This half-ring bumper meets furniture at 0.29 m/s with a 3.1 kg robot vacuum cleaner behind it; it gives 3.5 mm rearward and 2 mm sideways. From the ring's centre at floor level (y forward, z up), it slides on a chassis rim between z 16.3 and 22, radius 157 about y -6. Inside it stand a shell of radius 157 up to z 70.8, sloping in to 152 at z 72, and on it a glass disc of radius 151.5 up to z 75, both about y -2; ahead of y 22 (23.6 at the top) the shell is open from z 22 to 67. The rear wall starts at x ±152, y -7. It carries an infrared pane (z 26 to 55, over 160 degrees), a rubber strip below that, a sensor carrier on screws at x ±48, z 60, and a retaining ring, top face at z 16, on six ST2.2 screws at radius 161; 50,000 are needed a year.

A knock carries 0.5 x 3.1 x 0.29² = 0.13 J, which a 2.4 mm wall of ABS takes well. I injection mould it and draw it forward, so that the pane's opening and the hollow inside release without side slides; only the retaining ring's screw bosses and the guide tabs need a slide from below.

Four tabs ride on the rim with their undersides at z 22.05. With the retaining ring at z 16 the chassis has 0.35 mm of play between them.

The top edge curls inward to radius 154, which hides the gap and still stops 1 mm short of the glass when pushed straight back. The ends lean back along the rear wall, 4.7 mm from it, so 1.4 mm is left after a straight knock. The pane lies in a rebate 1 mm deep, and the strip in a seat 0.85 deep, so glue joints are backed by the wall.

CAD program (build123d, mm):

```python
"""Bumper."""

from functools import cache
from math import atan2, cos, degrees, radians, sin
from build123d import *

CUT, AND, ASIDE = Mode.SUBTRACT, Mode.INTERSECT, Mode.PRIVATE
SIDES = (1, -1)  # right, left
DRAFT = 0.75
SMALL_PILOT = 1.75
SMALL_BOSS = 5.2
HEIGHT = 75
RIM_R = 152
SEAM, SHOULDER = 22, 67  # top of the chassis rim, and the height where the bumper's wall turns into its chamfer
END_Y, END_SLANT, END_GAP = -5, 0.35, 5  # the slanted gap between rear wall and bumper
BUMPER_R, BUMPER_Y, BUMPER_LOW, BUMPER_WALL, BUMPER_LIP = 165, 2, 16, 2.4, 154  # square steps up to 14 pass under it
BUMPER_IN = BUMPER_R - BUMPER_WALL
WINDOW_FROM, WINDOW_LOW, WINDOW_TOP = 10, 26, 55
BUFFER_LOW = 20
BUFFER_SEAT = BUMPER_R - 0.85
RETAINER_SCREWS, GUIDE_TABS = (12, 33, 60, 120, 147, 168), (33, 60, 120, 147)  # degrees round the bumper
RETAINER_SCREW_R = 161
CARRIER_SCREW = (48, 151.5, 60)


def polar(r, angle, x=0, y=0):
    return x + r * cos(radians(angle)), y + r * sin(radians(angle))


def both(*spots):
    return [(s * x, y) for x, y in spots for s in SIDES]


def outline(*corners):
    """A closed sketch through (x, y), or (x, y, radius) for a rounded corner."""
    face = Face(Wire.make_polygon([c[:2] for c in corners]))
    for x, y, r in (c for c in corners if len(c) > 2 and c[2]):
        face = face.fillet_2d(r, [face.vertices().sort_by_distance((x, y, 0))[0]])
    return face


def rect(x0, x1, y0, y1, r=0):
    return outline((x0, y0, r), (x1, y0, r), (x1, y1, r), (x0, y1, r))


def disc(d, x=0, y=0):
    return Face(Wire.make_circle(d / 2, Plane((x, y, 0))))


def discs(d, spots):
    return [disc(d, *spot) for spot in spots]


def slot(a, b, d):
    way = degrees(atan2(b[1] - a[1], b[0] - a[0]))
    p = [polar(d / 2, way + turn, *end) for end, turn in ((a, 90), (a, 180), (a, 270), (b, 270), (b, 0), (b, 90))]
    return Face(Wire([Edge.make_three_point_arc(*p[:3]), Edge.make_line(p[2], p[3]), Edge.make_three_point_arc(*p[3:]), Edge.make_line(p[5], p[0])]))


def pad(sketch, start, end, draft=0, mode=Mode.ADD, on=Plane.XY):
    """Extrudes sketches along their plane's normal; with draft they narrow from start to end."""
    faces = [f for s in (sketch if isinstance(sketch, list) else [sketch]) for f in s.faces()]
    faces = [on.offset(start) * (-f if f.normal_at().Z > 0 else f) for f in faces]
    return extrude(faces, abs(end - start), dir=on.z_dir * (1 if end > start else -1), taper=draft, mode=mode)


def turned(profile, start=0, end=360, at=(0, 0), mode=Mode.ADD):
    """Revolves (r, z) corners about an upright axis."""
    section = Pos(*at) * Rot(0, 0, start) * (Plane.XZ * outline(*profile))
    return revolve(section, Axis((*at, 0), (0, 0, 1)), end - start, mode=mode)


def band(r0, r1, z0, z1, flare=0):
    """A ring's section; with flare it grows taller outward."""
    rise = flare * (r1 - r0)
    return [(r0, z0), (r1, z0 - rise), (r1, z1 + rise), (r0, z1)]


def pilots(d, spots, mouth, bottom, on=Plane.XY):
    """Cored holes for tapping screws."""
    pad(discs(d + 0.1, spots), mouth, bottom, DRAFT, CUT, on)


ALONG_Y = Plane((0, 0, 0), (-1, 0, 0), (0, 1, 0))


def bumper_plan():
    y, far = END_Y + END_GAP - BUMPER_Y, 175
    return outline((RIM_R, y), (far, y - END_SLANT * (far - RIM_R)), (far, far), (-far, far), (-far, y - END_SLANT * (far - RIM_R)), (-RIM_R, y))


def window_body(play):
    """The window, with a rebate all round."""
    edge = degrees(play / BUMPER_R)
    return [turned(band(BUMPER_R - 1 - play / 4, BUMPER_R + 10 * play, WINDOW_LOW + 0.06 - play, WINDOW_TOP - 0.06 + play, 0.06), WINDOW_FROM - edge, 180 - WINDOW_FROM + edge, mode=ASIDE),
            turned(band(BUMPER_IN - play, BUMPER_R - 0.5, WINDOW_LOW + 2 - play, WINDOW_TOP - 2 + play, 0.1), WINDOW_FROM + 1 - edge, 179 - WINDOW_FROM + edge, mode=ASIDE)]


def under_tabs(radius):
    """All below the sloping top of the bumper's tabs and bosses."""
    return turned([(0, 0), (radius, 0), (radius, SEAM + 2.3), (145, SEAM + 1.6), (0, SEAM + 1.6)], mode=ASIDE)


@cache
def make_bumper():
    with BuildPart() as bumper:
        turned([(BUMPER_IN + 0.15, BUMPER_LOW), (BUMPER_R - 0.35, BUMPER_LOW), (BUMPER_R, BUFFER_LOW - 0.5), (BUMPER_R, SHOULDER), (163.2, 71.5), (161.6, 72.9), (157.5, 74.2), (BUMPER_LIP, HEIGHT - 0.3),
                (BUMPER_LIP, 72.7), (157.2, 72.2), (160.5, 71.2), (161.5, 70.2), (BUMPER_IN, SHOULDER - 0.4), (BUMPER_IN, SEAM + 2.2)], -5, 185)
        pad(bumper_plan(), 0, HEIGHT, mode=AND)
        add(window_body(0.1), mode=CUT)
        turned(band(BUFFER_SEAT, BUMPER_R + 1, BUFFER_LOW - 0.1, WINDOW_LOW + 1), WINDOW_FROM - degrees(0.1 / BUMPER_R), 180 - WINDOW_FROM + degrees(0.1 / BUMPER_R), mode=CUT)
        # bosses for retainer and carrier, and the tabs that ride on the chassis rim
        inside = pad(disc(2 * BUMPER_IN + 1.6), 0, HEIGHT, mode=ASIDE)
        bosses = pad([slot(polar(RETAINER_SCREW_R, a), polar(BUMPER_R, a), SMALL_BOSS) for a in RETAINER_SCREWS], SEAM + 2.4, BUMPER_LOW, DRAFT, ASIDE)
        tabs = pad([Rot(0, 0, a) * rect(149 + 3.5 * abs(cos(radians(a))), BUMPER_IN + 0.5, -4, 4, 0.4) for a in GUIDE_TABS], SEAM + 0.05, SEAM + 2.4, mode=ASIDE)
        add([part & under_tabs(BUMPER_IN + 0.8) for part in (*bosses.solids(), *tabs.solids())])
        pilots(SMALL_PILOT, [polar(RETAINER_SCREW_R, a) for a in RETAINER_SCREWS], BUMPER_LOW, SEAM + 0.6)
        x, y, z = CARRIER_SCREW
        add([boss & inside for boss in pad(discs(SMALL_BOSS + 0.3, both((x, z))), BUMPER_IN - 2, y - BUMPER_Y, DRAFT, ASIDE, ALONG_Y).solids()])
        pilots(SMALL_PILOT, both((x, z)), y - BUMPER_Y, y - BUMPER_Y + 5.4, ALONG_Y)
    return bumper.part


result = make_bumper()
```
